Both magazines of a plate stacker are locked by one slide on each long side. Unlocking may take 10 N at most, without tools.

Datum: midpoint between the slide's two guide screws, on the face it rubs against; x along, y outwards, z up, mm.

The screws stand at x ±63.5, z 0. They have 4 mm shoulders, and heads 8 wide and 2.4 thick whose undersides are at y 4.5. Under each head a wave washer, 9 wide and 0.7 high, presses with 8 N. Count on a friction of 0.18.

Each magazine has a 4 mm stud that comes down from above and ends at x -63 or 51, z 19, reaching y 4. On the opposite side of the stacker the studs are mirrored, and the same slide must fit.

If someone picks up the 12 kg stacker by one locked magazine, each of its two studs pulls up with 59 N. We build 800 slides a year.

The slide must catch two studs at once and still move easily. It is milled from 6061, 162 mm long and 7.5 mm thick, and anodised because it rubs.

Two slots, 16 x 4.2 mm, run on the 4 mm shoulders and stop the slide after 12 mm. The washers press on a 3.8 mm web, so the force is 2 x 8 N x 2 faces x 0.18 = 6 N. The heads lie 0.6 mm below the front.

Each stud drops through an 8 mm entry into a groove 5 mm high. When locked, 6 mm of lip lies between stud and entry. The lip is 2.7 mm high. Counting only 8 mm of its length, 59 N gives 59 x 2.5 / (8 x 2.7² / 6) = 15 N/mm².

The groove runs equally far to both sides of the entry, so the slide also fits the mirrored side. A dip in the middle of the top edge gives a finger something to push.

The part in build123d (millimetres):

```python
"""Lock slide at mid travel. It rubs at y 0 and its front is at y -7.5: outwards is -y here, not +y as in the brief."""

from math import radians, tan
from build123d import *

LEAD_IN = 30
SIDE_H = 46
STACK_X = 57
LOCK_L = 162
LOCK_T = 7.5
LOCK_Z = 31
LOCK_TRAVEL = 12
LOCK_SPAN = 127
LOCK_WEB = 3.8
STUD_Z = 4
CUT = Mode.SUBTRACT


def outline(*corners, mode=Mode.ADD):
    """A polygon in the open sketch; a corner's third number is its radius."""
    anticlockwise = sum(a[0] * b[1] - a[1] * b[0] for a, b in zip(corners, corners[1:] + corners[:1])) > 0
    face = Face(Wire.make_polygon([c[:2] for c in corners[::1 if anticlockwise else -1]]))
    for x, y, r in (c for c in corners if c[2:] and c[2]):
        face = face.fillet_2d(r, [face.vertices().sort_by_distance((x, y, 0))[0]])
    add(face, mode=mode)


def rect(x0, x1, y0, y1, r=0, mode=Mode.ADD):
    outline((x0, y0, r), (x1, y0, r), (x1, y1, r), (x0, y1, r), mode=mode)


def mirrored(*half, flip=(1, -1)):
    """Corners, followed by their mirror images."""
    return [*half, *[(c[0] * flip[0], c[1] * flip[1], *c[2:]) for c in half[::-1]]]


top, stud = 24, SIDE_H + STUD_Z - LOCK_Z
with BuildPart() as slide:
    with BuildSketch(Plane.XZ):
        outline(*mirrored((LOCK_L / 2, -11, 4), (LOCK_L / 2, top, 5), (21, top, 4), (17, 11.5, 3.5), flip=(-1, 1)))
    extrude(amount=LOCK_T)
    front = slide.faces().sort_by(Axis.Y)[0]
    chamfer(front.edges(), 0.7, 0.7 / tan(radians(LEAD_IN)), reference=front)
    for start, width in ((0, 4.2), (LOCK_WEB, 10)):
        with BuildSketch(Plane.XZ.offset(start)), GridLocations(LOCK_SPAN, 0, 2, 1):
            SlotOverall(LOCK_TRAVEL + round(width), width)
        extrude(amount=LOCK_T, mode=CUT)
    with BuildSketch(Plane.XZ), GridLocations(2 * STACK_X, 0, 2, 1):  # a stud drops in from above and is caught in the groove
        rect(-LOCK_TRAVEL - 3, LOCK_TRAVEL + 3, stud - 2.7, stud + 2.3, 2.2)
        rect(-4, 4, stud, top + 1)
    extrude(amount=4.5, mode=CUT)

result = slide.part
```
